This part holds a small brushless motor between two upright plates, behind the propeller of a model airboat. The motor's axis is the datum, x across, y up, in mm.

The motor's base, 25.6 across, sits on the front face. It has M3 threads at (±8, 0) and (0, ±9.5), 3 deep with the windings close behind, and a 4.6 hole at its centre. The screws are M3 × 5, from the rear.

Two blocks, also on the front face, take M2 screws from the rear at (±27.6, 5.9) and (±29.0, −6.5). The uprights lean: their inner faces are at x ±31.8 at y −9.4, and ±29.7 at y 9.4.

Thrust is 9.5 N forward, torque 0.1 N m at most. Three motor leads are tied to the part at x 20.5. Spray, 0 to 45 °C. One per boat, 3,000 boats a year.

The plate is a short beam with the thrust in its middle, and it is flat, so it is laser-cut from aluminium 6061-T6 and anodised against the wet.

The screws fix the thickness. Through 2.5 mm, an M3 × 5 enters the motor's base by 2.5 mm and stops short of the windings.

That is strong enough: 9.5 × 58 / 4 = 138 N mm acts on the section through the centre, where 15 mm of metal remains beside the holes. The stress is about 9 MPa.

The outline is 19 mm high at its ends, which follow the leaning uprights with 0.1 mm to spare, and swells to 29 mm behind the motor to keep metal round the M3 holes. A 7 mm bore leaves the base's centre hole open. The plain arms beside the hub give the cable tie its place.

CAD program (build123d, mm):

```python
"""Motor plate."""

from math import cos, radians, sin
from build123d import *

FLOOR = 24
M2_CLEAR = 2.4
M3_CLEAR = 3.4
STAND_X = 40
STAND_LEAN = 6.5
BRACKET_BASE = 3
STAND_Z = FLOOR + BRACKET_BASE
MOTOR_Z = 108
MOTOR_PLATE_T = 2.5
MOTOR_PLATE_HUB = 27
MOTOR_PLATE_BORE = 7
BLOCK_T = 5
BLOCK_H = 18
BLOCK_END_PITCH = 12.5
BLOCK_UP = (MOTOR_Z - STAND_Z) / cos(radians(STAND_LEAN))
MOTOR_HOLES = [(8, 0), (-8, 0), (0, 9.5), (0, -9.5)]
SIDES = (-1, 1)


def rounded_outline(corners):
    """A face through corners (x, y, radius); a corner with no radius stays sharp."""
    with BuildSketch(mode=Mode.PRIVATE) as outline:
        turn = sum(a[0] * b[1] - b[0] * a[1] for a, b in zip(corners, corners[1:] + corners[:1]))
        Polygon(*[c[:2] for c in (corners if turn > 0 else corners[::-1])], align=None)
        for x, y, *radius in corners:
            if radius and radius[0] > 0:
                fillet(outline.vertices().sort_by_distance((x, y, 0))[0], radius[0])
    return outline.sketch


def on_stand(out, up):
    """(x, z) of a point that lies out from the port stand plate's inner face and up along it."""
    lean = radians(STAND_LEAN)
    return STAND_X + out * cos(lean) - up * sin(lean), STAND_Z + out * sin(lean) + up * cos(lean)


def on_motor_plate(out, up):
    x, z = on_stand(out, BLOCK_UP + up)
    return x, z - MOTOR_Z


MOTOR_PLATE_HOLES = [(side * x, y) for side in SIDES for x, y in (on_motor_plate(-BLOCK_T / 2, end * BLOCK_END_PITCH / 2) for end in SIDES)]


def motor_plate_outline():
    """A cross beam between the stand plates, swelling behind the motor; counter-clockwise."""
    (low_x, low), (high_x, high) = on_motor_plate(0, -BLOCK_H / 2 - 0.5), on_motor_plate(0, BLOCK_H / 2 + 0.5)
    waist, crown = MOTOR_PLATE_HUB / 2, MOTOR_PLATE_HUB / 2 + 2.5
    return [(0, -crown, waist), (waist, low, 5), (low_x - 0.1, low, 1.5), (high_x - 0.1, high, 1.5), (waist, high, 5), (0, crown, waist),
            (-waist, high, 5), (0.1 - high_x, high, 1.5), (0.1 - low_x, low, 1.5), (-waist, low, 5)]


with BuildPart() as plate:
    extrude(rounded_outline(motor_plate_outline()), MOTOR_PLATE_T)
    Hole(MOTOR_PLATE_BORE / 2)
    with Locations(*MOTOR_HOLES):
        Hole(M3_CLEAR / 2)
    with Locations(*MOTOR_PLATE_HOLES):
        Hole(M2_CLEAR / 2)

result = plate.part
```
